Three geared motors in a robot's elbow each need a pinion, and I want one part number for all three: 4,500 a year.

Each motor has a 12 mm shaft that runs 25.7 mm past a shoulder, with a keyseat 4 mm wide and 20 long that starts 3 mm from the shoulder. An M4 screw and a 16 mm washer close the end. Counted from the shoulder, the driven wheels lie at 13–27, at 15–25 and at 1–11 mm. They have module 1.25, with 108, 52 and 52 teeth, at centre distances of 80, 45 and 45 mm. The two wheels of 52 stand on one axis, so each of their pinions also runs past the other's wheel, which is 67.5 mm across.

Peak torque is 22 N m. The pinion enters with its motor through a 40 mm bore and runs in oil. Backlash should be about 0.02 mm. Each motor can be slid sideways before it is tightened. We cannot grind flanks after hardening.

The centre distances settle the teeth: 2 × 45/1.25 − 52 = 20, and the same 20 suit the wheel of 108 at 80 mm.

The wheels lie in different planes, so the teeth stand at one end of a 26 mm long piece and the pinion is turned end for end. With the teeth outward they cover 14 to 26 mm from the shoulder, with the teeth inward 0 to 12. The keyway runs right through, so both ways work.

The hub is 21 mm across, below the tooth roots at 21.9, so the hob runs out over it. It passes the other wheel of 52 with 45 − 33.75 − 10.5 = 0.75 mm to spare. The keyway still leaves 2.7 mm of hub over its middle and 2.45 mm at its corners.

At peak the teeth carry 22/0.0125 = 1,760 N. Where the wheel is only 10 mm wide, that is 1,760/(10 × 1.25 × 0.32) = 440 MPa at the root. That calls for case-hardened 16MnCr5. The bore is ground afterwards. The flanks stay as hobbed, thinned by only 0.01 mm; quench distortion remains in them, and sliding the motor takes up part of it.

The model, in CadQuery:

```python
"""Wrist pinion. z counts from its toothed end, which lies at the motor's shoulder with the teeth inward and 26 mm from it with the teeth outward."""

import math
import cadquery as cq

BREAK = 0.5
SHAFT = 12
KEY_WIDTH = 4
KEY_HUB_DEPTH = 1.8  # DIN 6885: depth in the hub
SPUR_BACKLASH = 0.01
MODULE, TEETH, TOOTH_WIDTH = 1.25, 20, 12
OUTSIDE = 27.5
HUB, LENGTH = 21, 26


def polar(radius, angle):
    return radius * math.cos(angle), radius * math.sin(angle)


def half_tooth(radius, pitch_radius, thickness):
    """Half a 20 degree involute tooth's angle at a radius, in radians."""
    involute = lambda a: math.tan(a) - a
    pressure = math.radians(20)
    return thickness / 2 / pitch_radius + involute(pressure) - involute(math.acos(min(1, pitch_radius * math.cos(pressure) / radius)))


def spur_gaps():
    """What the hob takes away. A tooth stands on +x."""
    pitch = MODULE * TEETH / 2
    root, tip = pitch - 1.25 * MODULE, pitch + 1.1 * MODULE
    foot = pitch * math.cos(math.radians(20))
    middle = (foot + tip) / 2
    thickness = math.pi * MODULE / 2 - SPUR_BACKLASH
    on = lambda radius, k, side: polar(radius, 2 * math.pi * k / TEETH + side * half_tooth(radius, pitch, thickness))
    outline = cq.Workplane("XY").circle(tip + 1).moveTo(*on(root, 0, -1))
    for k in range(TEETH):
        outline = (
            outline.lineTo(*on(foot, k, -1))
            .threePointArc(on(middle, k, -1), on(tip, k, -1))
            .lineTo(*on(tip, k, 1))
            .threePointArc(on(middle, k, 1), on(foot, k, 1))
            .lineTo(*on(root, k, 1))
            .lineTo(*on(root, k + 1, -1))
        )
    return outline.close().extrude(TOOTH_WIDTH)


hub = cq.Workplane("XY").circle(HUB / 2).extrude(LENGTH).faces(">Z").edges().chamfer(BREAK)

blank = (
    cq.Workplane("XY")
    .circle(OUTSIDE / 2)
    .extrude(TOOTH_WIDTH)
    .edges("%CIRCLE")
    .chamfer(BREAK)
    .union(hub)
    .faces(">Z")
    .workplane(origin=(0, 0, LENGTH))
    .hole(SHAFT)
    .edges(cq.selectors.RadiusNthSelector(0))
    .chamfer(BREAK)
)

keyway = cq.Workplane("XY").box(SHAFT / 2 + KEY_HUB_DEPTH, KEY_WIDTH, LENGTH, centered=(False, True, False))

result = blank.cut(spur_gaps()).cut(keyway)
```
